- Role: join the two sliding tubes of a stair climber's height-adjustable handle, so that they move as one and share the pull.
- Datum: the handle's centreline.
- Sliding tubes: 21.3 mm round, upright, at ±148 mm. They continue above and below this part.
- Below, each tube enters a post 25 mm square. This part must stop the handle on the post tops.
- Above, a grip tube of 25.4 mm stands over each sliding tube. With the handle locked down, 24 mm is free between post top and grip tube.
- Load-strap eyes are fixed to both ends, in line with the posts' outer faces.
- A 300 N pull may come on one grip alone.
- Used outdoors, handled daily. 300 a year.

With 24 mm free in height, a box section 20 mm high fits and leaves 4 mm above the posts when the handle is locked. If the lock is drawn, the bar lands on the posts. It is 25 mm deep like them, so it rests across their side walls and lies flush in front and behind.

Each sliding tube passes through a 21.5 mm hole. The inside of the 25 mm section is 22 mm wide, so the hole removes only top and bottom wall and leaves both side walls whole. Welding the tubes in closes the section again.

The length of 321 mm brings the ends level with the posts for the strap eyes. If one grip takes 300 N, the bar passes about half across: 150 N × 148 mm = 22 Nm, near 27 MPa in the full 1.5 mm section. The bar is sawn S355 tube, drilled in a jig. Two 8 mm holes in its underside, at ±125 mm, drain it after plating. Without them, once the tubes are welded in, the 275 mm of hollow between them opens only through slits of 0.35 mm beside each tube, so plating bath stays inside and rusts the bar. The holes are clear of the welds and end 6.5 mm short of the posts. In the middle of the wall, they cost the section under 1% of its strength against the pull.

The model, in OpenSCAD:

```openscad
// Handle bar.

$fn = 96;

SIDES = [-1, 1];
POST_Y = 148;
POST_SIZE = 25;
POST_WALL = 1.5;
HANDLE_D = 21.3;
BAR_HEIGHT = 20;
BAR_HALF = POST_Y + POST_SIZE / 2;
DRAIN_D = 8;
DRAIN_Y = 125;  // clear of the tubes' welds and of the posts
eps = 0.01;

module rounded_rect(width, height, r) {
    offset(r = r)
        square([width - 2 * r, height - 2 * r], center = true);
}

// A cold-formed box section, corners twice the wall.
module tube_section(width, height, wall) {
    difference() {
        rounded_rect(width, height, 2 * wall);
        rounded_rect(width - 2 * wall, height - 2 * wall, wall);
    }
}

difference() {
    rotate([90, 0, 0])
        linear_extrude(height = 2 * BAR_HALF, center = true)
            tube_section(POST_SIZE, BAR_HEIGHT, POST_WALL);

    for (s = SIDES) {
        translate([0, s * POST_Y, 0])
            cylinder(d = HANDLE_D + 0.2, h = BAR_HEIGHT + 2 * eps, center = true);

        // drain the plating bath
        translate([0, s * DRAIN_Y, -BAR_HEIGHT / 2 - eps])
            cylinder(d = DRAIN_D, h = POST_WALL + 2 * eps);
    }
}
```
